Sixteen small sliders keep the stages of a telescopic fork from rubbing or rattling sideways. Each is held in a plain 6 mm hole through a 12 mm aluminium cheek and faces a hard-anodised groove floor 13 mm from the cheek's face. The groove is 16.25 mm high, with the hole on its centre line, and at least 7 mm are free behind the cheek. The floor slides past at up to 0.42 m/s, dry, and can press on one slider with about 400 N when the carriage brakes hard. Wear must be put right by changing the slider without special tools. With 40 machines a year, 640 are needed.

Acetal runs dry on anodised aluminium, and a round button can be turned from rod in one go, which suits 640 a year without a mould.

The head is 12 mm across, so it stays 2 mm clear of the groove's top and bottom and touches only the floor. It is faced to 12.8 mm, which leaves 0.2 mm of side play. A 1 mm chamfer keeps the edge from digging in. The flat that remains is 10 mm across: 400 N / 78.5 mm² = 5 MPa.

The stem is 5.94 mm, an easy fit in its hole, since the head takes the thrust on the cheek. A groove 5 mm in diameter starts 12.15 mm behind the head, just beyond the 12 mm cheek, and takes a standard snap-on clip. The stem ends at 15 mm, well inside the room behind. A worn pad comes out once the stages are drawn apart and its clip is pulled.

The model, in CadQuery:

```python
"""Side pad."""

import cadquery as cq

TRACK_WEB = (58, 64)
BASE_CHEEK = (12, 540, 150)
BASE_CHEEK_X = 39
PAD_D = 12
PAD_STEM = 6
PAD_PLAY = 0.2
PAD_STEM_L, PAD_GROOVE = 15, (5, 12.15, 0.75)  # for a DIN 6799 clip: diameter, distance from the head, width


def turned(outline, plane="XZ"):
    """A round piece, from the (radius, z) corners of its half section."""
    return cq.Workplane(plane).polyline(outline).close().revolve(360, (0, 0, 0), (0, 1, 0))


PAD_H = TRACK_WEB[0] - BASE_CHEEK_X - BASE_CHEEK[0] / 2 - PAD_PLAY
PAD_R = PAD_STEM / 2 - 0.03
PAD_OUTLINE = [(0, -PAD_STEM_L), (PAD_R - 0.4, -PAD_STEM_L), (PAD_R, 0.4 - PAD_STEM_L), (PAD_R, 0), (PAD_D / 2, 0), (PAD_D / 2, PAD_H - 1), (PAD_D / 2 - 1, PAD_H), (0, PAD_H)]

d, start, width = PAD_GROOVE
groove = turned([(d / 2, -start), (d / 2, -start - width), (PAD_D / 2, -start - width), (PAD_D / 2, -start)])
button = turned(PAD_OUTLINE).cut(groove)

result = button
```
